- Guides one carbon brush radially onto a 30 mm commutator and feeds it with current: 3 A, 9 A at peak.
- Datum: the shaft's line; distances are radial.
- Brush: 9 mm along the shaft, 3 mm across, 13 mm long when new. It must slide freely as it wears.
- A coil spring, 4.6 mm across, pushes it from a contact disc 10.5 mm across, which rests at 38 mm and passes the current on.
- An M12 x 1 plug presses the disc down from outside. Its thread reaches to 43.8 mm.
- A clip terminal with a strip 2.8 mm wide snaps round the part at 20 mm.
- An insulating body of bakelite is moulded round it from 27 mm outward, in a housing bore of 17 mm up to 38.5 mm.
- Dry carbon dust; 4,800 a year.

It must conduct, slide and hold a thread, so I turn it from C360 brass and broach the brush way.

The way measures 9.1 x 3.1 mm, which gives the brush 0.1 mm of play. The spring is wider than the brush is thick, so a 5 mm bore runs down the middle of the way. In a 12 mm body the way's corners keep 1.2 mm of wall, and 0.9 mm under the terminal's groove.

The foot stands at 16.5 mm, 1.5 mm off the commutator, and supports the brush close to its rubbing end. At 38 mm a narrow ledge carries the contact disc, and a cone inside it leads a new brush into the way.

The head grows to 14 mm to leave 1 mm round the M12 thread. A groove 3 mm wide and 11.4 mm across locates the terminal.

If the guide were smooth and round inside the moulded body, only the bakelite's shrinkage would keep it from turning when the plug is tightened, and a turned guide twists the brush on the commutator. So the neck has a straight knurl of 0.6 mm pitch from 29 to 35 mm, rolled before the way is cut. The neck is turned to 11.8 mm there first, and rolling raises the crests to 12 mm. The grooves end inside the body, so the bakelite in them also keeps the guide from sliding. At 0.25 mm deep they still leave 0.9 mm of wall at the way's corners.

CAD program (CadQuery, mm):

```python
"""Brush guide. Its foot lies at z = 0, 16.5 mm from the shaft's line; z points outward and x runs along the shaft."""

import cadquery as cq

EDGE = 0.3
BRUSH_A = 9
BRUSH_T = 3
BRUSH_PLAY = 0.1
WAY_LEAD_D = 9.6
SPRING_WAY_D = 5  # the spring is wider than the brush, and runs in a bore down the middle of its way
GUIDE_D, GUIDE_HEAD_D, R_GUIDE, R_GUIDE_HEAD, R_DISC, R_GUIDE_TOP = 12, 14, 16.5, 36.5, 38, 45
PLUG_M = 12
PLUG_PITCH = 1
TERMINAL = dict(seat=11.4, r=20, width=3)  # the groove in the guide
KNURL_TEETH, KNURL_DEPTH, R_KNURL, KNURL_L = 62, 0.25, 29, 6  # straight, 0.6 pitch; it keeps the guide from turning in its moulded body

GUIDE_L, GUIDE_NECK, GUIDE_FLOOR = R_GUIDE_TOP - R_GUIDE, R_GUIDE_HEAD - R_GUIDE, R_DISC - R_GUIDE
GUIDE_THREAD_END = GUIDE_FLOOR + 1.5 * PLUG_PITCH
BRUSH_GUIDE = [
    (0, 0), (GUIDE_D / 2 - EDGE, 0), (GUIDE_D / 2, EDGE), (GUIDE_D / 2, GUIDE_NECK),
    (GUIDE_HEAD_D / 2, GUIDE_NECK), (GUIDE_HEAD_D / 2, GUIDE_L), (PLUG_M / 2, GUIDE_L), (PLUG_M / 2, GUIDE_THREAD_END),
    ((PLUG_M - PLUG_PITCH) / 2, GUIDE_THREAD_END), ((PLUG_M - PLUG_PITCH) / 2, GUIDE_FLOOR),
    (WAY_LEAD_D / 2, GUIDE_FLOOR), (0, GUIDE_FLOOR - WAY_LEAD_D / 2)]


def terminal_groove(terminal, foot):
    """Its ends, from the foot of a guide that stands at this radius."""
    return [terminal["r"] - foot + side * terminal["width"] / 2 for side in (-1, 1)]


part = cq.Workplane("XZ").polyline(BRUSH_GUIDE).close().revolve(360, (0, 0, 0), (0, 1, 0))

z0, z1 = terminal_groove(TERMINAL, R_GUIDE)
groove = (
    cq.Workplane("XY").workplane(offset=z0)
    .circle(TERMINAL["seat"]).circle(TERMINAL["seat"] / 2)
    .extrude(z1 - z0)
)

# rolled before the way is cut
knurl = (
    cq.Workplane("XY").workplane(offset=R_KNURL - R_GUIDE)
    .polarArray(GUIDE_D / 2, 0, 360, KNURL_TEETH)
    .polygon(4, 2 * KNURL_DEPTH)
    .extrude(KNURL_L)
)

way = (
    cq.Workplane("XY")
    .rect(BRUSH_A + BRUSH_PLAY, BRUSH_T + BRUSH_PLAY)
    .extrude(GUIDE_FLOOR)
    .union(cq.Workplane("XY").circle(SPRING_WAY_D / 2).extrude(GUIDE_FLOOR))
)

result = part.cut(groove).cut(knurl).cut(way)
```
